Two packs of compression springs lie end to end round a sliding rod. Where they meet, two cast plates stand back to back and float along the rod. Design the sleeve that joins the plates and guides them.

Zero is the plane where the plates' backs touch. Each plate reaches 44 mm from it. The plates' bores are 96 mm for the first 37 mm and 100 mm beyond. The rod is 70 mm, ground. It runs in a composite bush of 70 × 75 mm, 70 mm long.

The packs squeeze the plates together with 17 to 61 kN, from both sides alike. What reaches the sleeve is weight, about 900 N across the rod. It slides up to 230 mm along the rod at each stroke, without oil. One cylinder has one sleeve; 400 cylinders a year.

The spring force passes from plate to plate, so the sleeve only has to keep them in line and slide. I turn it from C45 bar.

Its seat is 96.08 mm across, a press of 0.08 mm in both plates. A 112 mm flange, 7 mm thick, stops the first plate at 44 mm. The second needs no flange, because the springs always push it against the first. At that end the last 2 mm are 92 mm across and lead the plate on.

The bush sits in a 75 mm bore against a shoulder, 35 mm to each side of the plates' joint, so the weight lies over its middle. The pressure is 900 / (70 × 70) = 0.18 MPa, low enough for dry running. Past the shoulder the bore is 72 mm, which leaves 1 mm all round the rod. The sleeve is 99 mm long.

The model, in FreeCAD:

```python
"""Spring sleeve."""

import FreeCAD as App
import Part
from FreeCAD import Vector

LEAD = 0.8  # lead-in chamfer of seats
TIGHT = 0.04  # on the diameter of a ground shank that is pressed in; twice that on large and turned ones

SEAT_TOP = 32

ROD_D = 70
HUB_D = 96
PLATE_T = 12
SLEEVE_BUSH = (ROD_D, 75, 70)
PLATE_H = PLATE_T + SEAT_TOP

start, end = -PLATE_H - 4, PLATE_H + 7
nose_r = (HUB_D - 4) / 2
hub_r = (HUB_D + 2 * TIGHT) / 2
rim_r = 112 / 2
bore_r = (ROD_D + 2) / 2
bush_r = SLEEVE_BUSH[1] / 2
bush_z = -SLEEVE_BUSH[2] / 2

# Corners (r, z) along rising z; corners that stand out by 2 or more are chamfered.
outside = [
    (nose_r - LEAD, start), (nose_r, start + LEAD), (nose_r, start + 2),
    (hub_r - LEAD, start + 2), (hub_r, start + 2 + LEAD), (hub_r, PLATE_H),
    (rim_r - LEAD, PLATE_H), (rim_r, PLATE_H + LEAD), (rim_r, end - LEAD), (rim_r - LEAD, end),
]
bore = [
    (bore_r + LEAD, start), (bore_r, start + LEAD), (bore_r, bush_z),
    (bush_r, bush_z), (bush_r, end - LEAD), (bush_r + LEAD, end),
]

corners = [Vector(r, 0, z) for r, z in outside + bore[::-1]]
profile = Part.Face(Part.makePolygon(corners + corners[:1]))

result = profile.revolve(Vector(0, 0, 0), Vector(0, 0, 1), 360)
Part.show(result)
```
